Seven screw heads, each about 7 mm across, lie round the last joint of a robot arm and need a smooth cover that people can touch. With the screws' plane as zero and the tool direction positive, the cover goes over a 96 mm ring from the tool's side. The turning gap to the wrist is at -6.6 mm, and the wrist's rim there is 104 mm across. A handle starts at 29 mm. The ring has four M2 threads at 14 mm, 5 degrees either side of its two sockets, which face 90 and 270 degrees. Fitters should see on the cover where the handle (0 degrees) and the sockets belong. It carries no load but knocks. Make 1,000 a year.

The cover has to continue the wrist's line, so its outside is 104 mm. With a bore of 96.2 mm, 0.1 mm clear of the ring all round, the wall is 3.9 mm, and countersunk M2 heads sink in fully.

It runs from -6 to 19.5 mm. That keeps 0.6 mm to the turning wrist, hides the seven heads, leaves 5.5 mm beyond its own screws and stays over 9 mm short of the handle. It is turned from 6061 tube: a plain sleeve needs no tool at this volume, and a metal one takes knocks. The tool-side edge has a 1 mm chamfer for the hand.

Three short grooves, 0.7 mm deep, are milled into that edge at 0, 90 and 270 degrees, pointing to handle and sockets. The four screws would also let the cover on half a turn round, so it is fitted with the lone groove on the side of the ring's handle threads. Paint matches it to the arm.

The model, in FreeCAD:

```python
"""Collar."""

import math
import FreeCAD as App
import Part
from FreeCAD import Vector

BAND_W = 12
BAND_D = {"J1": 142, "J2": 136, "J3": 120, "J4": 120, "J5": 109, "J6": 109, "J7": 104}
TICK_D, TICK_DEPTH, TICK_L = 3, 0.7, 4  # grooves that mark handle and sockets: cutter, depth, length
LEAD_IN = 0.4
COLLAR_L = 25.5
TOOL_R = 48
COLLAR_SCREW_Z = 14
COLLAR_TICKS = (0, 90, 270)
METRIC = {2: (0.4, 2.4, 3.8, 1.5), 2.5: (0.45, 2.9, 4.5, 2), 3: (0.5, 3.4, 5.5, 2.5), 4: (0.7, 4.5, 7, 3), 5: (0.8, 5.5, 8.5, 4), 6: (1, 6.6, 10, 5), 8: (1.25, 9, 13, 6), 10: (1, 11, 16, 8)}  # M10 has the fine pitch
SUNK_HEAD, SUNK_BELOW = 2.24, 0.2  # ISO 10642


def polar(r, angle, z=0):
    return Vector(r * math.cos(math.radians(angle)), r * math.sin(math.radians(angle)), z)


def inward(at):
    return Vector(-at.x, -at.y, 0).normalize()


def sunk(at, along, m, length):
    return at, along, METRIC[m][1], length, SUNK_HEAD * m + 2 * SUNK_BELOW


def chamfered(corners):
    """A closed outline of corners (r, z) or (r, z, chamfer), with the chamfers put in."""
    points = []
    for before, corner, after in zip(corners[-1:] + corners, corners, corners[1:] + corners[:1]):
        steps = [(other, corner[2] / math.dist(corner[:2], other[:2])) for other in (before, after)] if len(corner) > 2 else [(corner, 0)]
        points += [(corner[0] + (other[0] - corner[0]) * t, corner[1] + (other[1] - corner[1]) * t) for other, t in steps]
    return points


def half_section(corners):
    """The face that is revolved about Z."""
    points = [Vector(r, 0, z) for r, z in chamfered(corners)]
    return Part.Face(Part.makePolygon(points + points[:1]))


def drilled(holes):
    """What the drills and countersinks take away."""
    cutters = []
    for at, along, d, depth, sink in holes:
        r = d / 2
        section = half_section([(0, -0.3), (sink / 2 + 0.3, -0.3), (r, sink / 2 - r), (r, depth), (0, depth + 0.6 * r)])
        cutter = section.revolve(Vector(0, 0, 0), Vector(0, 0, 1), 360)
        turn = App.Rotation(Vector(0, 0, 1), along) * App.Rotation(Vector(0, 0, 1), 37)
        cutters.append(cutter.transformed(App.Placement(at, turn).toMatrix()))
    return cutters


def rod(at, r, z0, z1):
    return Part.makeCylinder(r, z1 - z0, at + Vector(0, 0, z0))


def collar_screws(r):
    return [polar(r, angle, COLLAR_SCREW_Z) for angle in (85, 95, 265, 275)]


def collar_section():
    start = -BAND_W / 2
    return [(TOOL_R + 0.1, start, LEAD_IN), (BAND_D["J7"] / 2, start, 0.3), (BAND_D["J7"] / 2, start + COLLAR_L, 1), (TOOL_R + 0.1, start + COLLAR_L, 0.3)]


def collar_holes():
    return [sunk(at, inward(at), 2, 5) for at in collar_screws(BAND_D["J7"] / 2)]


def collar_ticks():
    """Where the cutter of each mark enters the rim."""
    return [polar(BAND_D["J7"] / 2 + TICK_D / 2 - TICK_DEPTH, turn, COLLAR_L - BAND_W / 2) for turn in COLLAR_TICKS]


collar = half_section(collar_section()).revolve(Vector(0, 0, 0), Vector(0, 0, 1), 360)
collar = collar.cut([rod(at, TICK_D / 2, -TICK_L, 1) for at in collar_ticks()])
collar = collar.cut(drilled(collar_holes()))

result = collar
Part.show(result)
```
